Thumb button of a pipette: pressed to move liquid, turned to set the volume.
- Datum: top of the fixed tower, z = 0, button released at full volume.
- Spindle: thread ends at z 13.3, then a knurled 4 mm stub, 8 long, whose end carries the button; tapped M2 for a screw with a 4 mm head.
- Tower: 11.35 across at the top, 11.6 at z -14, with a 7.3 hole. The button must land on it after exactly 19 mm.
- Volume nut: in the tower, top at z -1.5. The button's centre, flush with the end of the spindle's thread, must meet it as the lower end of the setting.
- Head: 14.5 bore, top at z 9. The button never leaves it.
- Cap: 10.8 plug with four sprung barbs, 10.7 across, that catch 7.5 below its seat. It lifts off with a fingernail.
- Loads: 30 N push, 50 N mm twist, gloved fingers.
- Autoclave at 121 °C. Quantity 30,000 yearly.

Three faces must keep their distances: spindle seat, nut stop and tower stop. One PP-GF30 moulding holds all three.

- A 7 mm hub passes the tower's hole. Its bore is 3.96, to press on the knurled stub, and a 1.5 mm end wall rests on the stub's end and takes the screw.
- A 2 mm web lies 19 mm above the tower and lands on it.
- The skirt is 14.3 across with a wall of about 1 mm. It clears tower and head, and at rest still stands 4 mm inside the head.
- Three 90° beads in the top hold the cap. Windows in the web let the mould's core form them without slides. Three spokes remain, about 1.9 wide and 2 thick; at 10 N each over 1.4 mm they bend at about 11 MPa.
- Thirty flutes, 7 mm long, give grip. They deepen upward, so they leave the mould freely.
- A notch in the rim admits a fingernail.

The model, in build123d:

```python
"""Plunger button. The model's z = 0 is the skirt's lower rim, 5 mm above the top of the tower.

Names that end in _z are heights above the orifice of the pipette's tip; the tower's top is at 270.
"""

from math import radians, tan
from build123d import *

draft = 0.5
lean = tan(radians(draft))
play = 0.1
shut_off = 3.5
foot = (Align.CENTER, Align.CENTER, Align.MIN)
lead = 1.6
stroke = 16
blow_out = 3
turns = 9
overrun = lead / 4  # the dial turns 25 µL past each end of the range
travel = stroke + blow_out
wall = 1.5
button_z, button_h, button_r, flute_h, flutes = 275, 27, 7.15, 7, 30
plug_r, bead_r, bead_drop, bead_arc, spoke_w = 5.4, 5, 7.5, 90, 2.5
stop_z = 268.5
stub_d = 4
stub_h = 8
hub_d = 7
tapped_d = 2
hub_z = stop_z + turns * lead + overrun


def profile(points, base=0):
    """Half section through (radius, height) points; a third number rounds that corner."""
    with BuildSketch(Plane.XZ) as half:
        Polygon(*[(r, z - base) for r, z, *_ in points], align=None)
        for r, z, radius in (p for p in points if len(p) == 3):
            fillet(half.vertices().sort_by_distance((r, z - base))[0], radius)
    return half.sketch


def level(z, base=0):
    return Plane.XY.offset(z - base)


def bead_windows():
    """Three windows in the button's web, through which the mould forms the beads that hold the cap."""
    low, high, inner = stop_z + wall + travel - button_z - 1, button_h - bead_drop, bead_r - 0.5
    with BuildPart() as windows:
        revolve(profile([(inner - (high - low) * tan(radians(shut_off)), low), (plug_r + 0.2, low), (plug_r + 0.1, high), (inner, high)]))
        with BuildSketch(level(high)), PolarLocations(bead_r, 3, bead_arc / 2 + 60):  # spokes between them
            Rectangle(4, spoke_w)
        extrude(amount=low - high, taper=shut_off, mode=Mode.SUBTRACT)
    return windows.part


web, hub, top_r = stop_z + wall + travel - button_z, hub_z - button_z, button_r - button_h * lean
skirt_r, hub_r, mouth, bead = button_r - 1.05, hub_d / 2, plug_r + 0.07, button_h - bead_drop
with BuildPart() as button:
    revolve(profile([
        (skirt_r, 0), (button_r, 0), (top_r, button_h), (mouth, button_h), (mouth - 11 * lean, web + 2),
        (hub_r, web + 2), (hub_r - 0.05, hub + stub_h + wall), (tapped_d / 2 + play, hub + stub_h + wall),
        (tapped_d / 2 + play, hub + stub_h), (stub_d / 2 - 0.02, hub + stub_h), (stub_d / 2 - 0.02, hub),
        (hub_r - (web - hub) * lean, hub), (hub_r, web), (skirt_r - web * lean, web)]))
    arc = revolve(profile([(bead_r, bead), (mouth + 0.3, bead), (mouth + 0.3, bead + 1.8), (bead_r, bead + 0.5)]), revolution_arc=bead_arc, mode=Mode.PRIVATE)
    with PolarLocations(0, 3):
        add(arc)
    add(bead_windows(), mode=Mode.SUBTRACT)
    with Locations((0, 0, button_h - flute_h)), PolarLocations(top_r + 0.22, flutes):
        Cone(0.35, 0.55, flute_h, align=foot, mode=Mode.SUBTRACT)
    with Locations((0, top_r, button_h)):  # nail notch
        Box(3.6, 4.4, 1.2, mode=Mode.SUBTRACT)

result = button.part
```
